Between a robot's shoulder reducer and its motor, this part carries the motor and keeps the reducer's grease in. Distances are from the reducer's back face.

- Reducer back: centring recess 70 mm across and 4 mm deep; six M8 threads, 13 mm deep, on a 182 mm circle.
- Its input shaft is 45 mm across and stands out 19 mm. The bore for the motor shaft ends 31 mm inside the face.
- Motor: 130 mm square, pilot 110 × 3 mm, four 9 mm holes on a 145 mm circle, shaft 55 mm long. It weighs 15 kg, is 250 mm long and lies horizontally.
- Peak motor torque: 33 N m.
- Shaft seal to be housed: 45 × 62 × 8 mm.
- Reducer and flange go together through a 202 mm bore.
- No grease may reach the motor. 200 a year.

The motor shaft is 55 mm long and finds 31 mm of bore inside the reducer, so the plate must be 24 mm thick. At 198 mm across it passes the 202 mm bore with 2 mm all round.

Motor and input share one axis, so the 110 mm motor seat and the 62 mm seal seat are turned in one chucking. On the other face, a spigot of 69.97 × 3 mm enters the reducer's recess. 6061-T6 is strong enough: the overhung motor bends the joint at the reducer with only 15 × 9.81 × (0.125 + 0.024) = 22 N m.

The seal closes the gap round the shaft. A 2 mm O-ring, in a groove 1.5 mm deep from 76 to 81 mm across, closes the face. It lies inside both screw circles, so the four M8 motor threads can run right through without leaking. Six 9 mm holes take the reducer's screws, clear of the motor's corners.

The part in CadQuery (millimetres):

```python
"""J2 motor flange."""

import cadquery as cq

LEAD = 0.5  # lead-in on seats and spigots
SLIP = 0.03
FACE_GROOVE = (2.5, 1.5)
SERVO_PILOT = 3  # height
J2_SEAL = (45, 62, 8)
BACK_PILOT = 70  # centres the motor's flange
FLANGE_RING = BACK_PILOT + 6
J2_FLANGE_T = 24

thick = J2_FLANGE_T
top = thick + 3
outside = 198 / 2
spigot = (BACK_PILOT - SLIP) / 2
pilot = 110 / 2
pilot_end = SERVO_PILOT + 1
seal = J2_SEAL[1] / 2
seal_end = SERVO_PILOT + 2 + J2_SEAL[2]
bore = (J2_SEAL[0] + 3) / 2
wide, deep = FACE_GROOVE

# square outside corners are broken by LEAD
section = [
    (outside - LEAD, 0), (outside, LEAD),
    (outside, thick - LEAD), (outside - LEAD, thick),
    (spigot, thick),
    (spigot, top - LEAD), (spigot - LEAD, top),
    (bore + LEAD, top), (bore, top - LEAD),
    (bore, seal_end + LEAD), (bore + LEAD, seal_end),
    (seal, seal_end),
    (seal, pilot_end + LEAD), (seal + LEAD, pilot_end),
    (pilot, pilot_end),
    (pilot, LEAD), (pilot + LEAD, 0),
]

flange = cq.Workplane("XZ").polyline(section).close().revolve(360, (0, 0, 0), (0, 1, 0))

# M8 clearance holes to the reducer's back, then M8 threads for the motor
flange = (
    flange.faces("<Z").workplane(origin=(0, 0, 0))
    .polarArray(182 / 2, 0, 360, 6).hole(9)
    .faces("<Z").workplane(origin=(0, 0, 0))
    .polarArray(145 / 2, 45, 360, 4).hole(8)
)

# the groove of an O-ring
groove = (
    cq.Workplane("XY", origin=(0, 0, thick))
    .circle(FLANGE_RING / 2 + wide)
    .circle(FLANGE_RING / 2)
    .extrude(-deep)
)

result = flange.cut(groove)
```
